One of a robot's two underwater thrusters needs a propeller that pushes the craft forward when it turns anticlockwise, seen from astern. It must also work in reverse. The motor gives 0.028 N m at 3,600 rpm, and about 4 N of thrust is expected. The propeller sits against a 6.5 mm shoulder on a 3.94 mm shaft seat, which has a drive flat 1.5 mm from the axis; an M3 nut bears on the other end, 10 mm from the shoulder. A guard ring of 75 mm inside diameter surrounds it. Plan for 100 a year, in pool water.

Forward thrust with anticlockwise rotation means left-handed blades. Two blades of 23 mm radius sit well inside the guard. The pitch is a constant 42 mm, so at 60 rev/s the blades advance at 2.5 m/s, fast enough for good thrust at low swimming speed.

Each blade is an ellipse in section, alike at both edges, because it runs both ways. The chord grows to 14 mm at mid-radius and the thickness falls from 2.2 mm at the root to 1.2 mm at the tip. With 2 N on a blade, acting about 11 mm outside the hub, the root sees around 6 MPa. Nylon carries that easily.

Powder printing makes the twisted blades without a mould, which 100 a year would hardly repay. The hub is 10 mm across and 10 mm long, and every blade section stays within its length. Its bore is 4.2 mm with a flat at 1.65 mm, leaving the printed surface some play on the shaft.

The model, in build123d:

```python
"""Starboard propeller. The other hand, so that the torques cancel."""

from math import pi
from build123d import *

LOW = (Align.CENTER, Align.CENTER, Align.MIN)
PROP_R = 23
PROP_HUB_D = 10
PROP_HUB_L = 10
PROP_PITCH = 42
PROP_SEAT_D = 4
PROP_FLAT = 1.5
PROP_BLADE = [(3.5, 8, 2.2), (8, 11, 1.9), (13, 14, 1.6), (18, 13.5, 1.4), (21.5, 9, 1.3), (PROP_R, 4, 1.2)]  # radius, chord, thickness


def make_port_propeller():
    """Two blades of constant pitch on a hub with a drive flat."""
    with BuildPart() as propeller:
        for way in (1, -1):
            for r, chord, thick in PROP_BLADE:
                chord_way = Vector(0, way * 2 * pi * r, PROP_PITCH).normalized()
                with BuildSketch(Plane((way * r, 0, PROP_HUB_L / 2), x_dir=chord_way, z_dir=(way, 0, 0))):
                    Ellipse(chord / 2, thick / 2)
            loft()
        Cylinder(PROP_HUB_D / 2, PROP_HUB_L, align=LOW)
        with BuildSketch():
            Circle(PROP_SEAT_D / 2 + 0.1)
            with Locations((PROP_FLAT + 1.15, 0)):
                Rectangle(2, PROP_SEAT_D, mode=Mode.SUBTRACT)
        extrude(amount=PROP_HUB_L, mode=Mode.SUBTRACT)
    return propeller.part


with BuildPart() as propeller:
    add(mirror(make_port_propeller(), Plane.XZ, mode=Mode.PRIVATE))

result = propeller.part
```
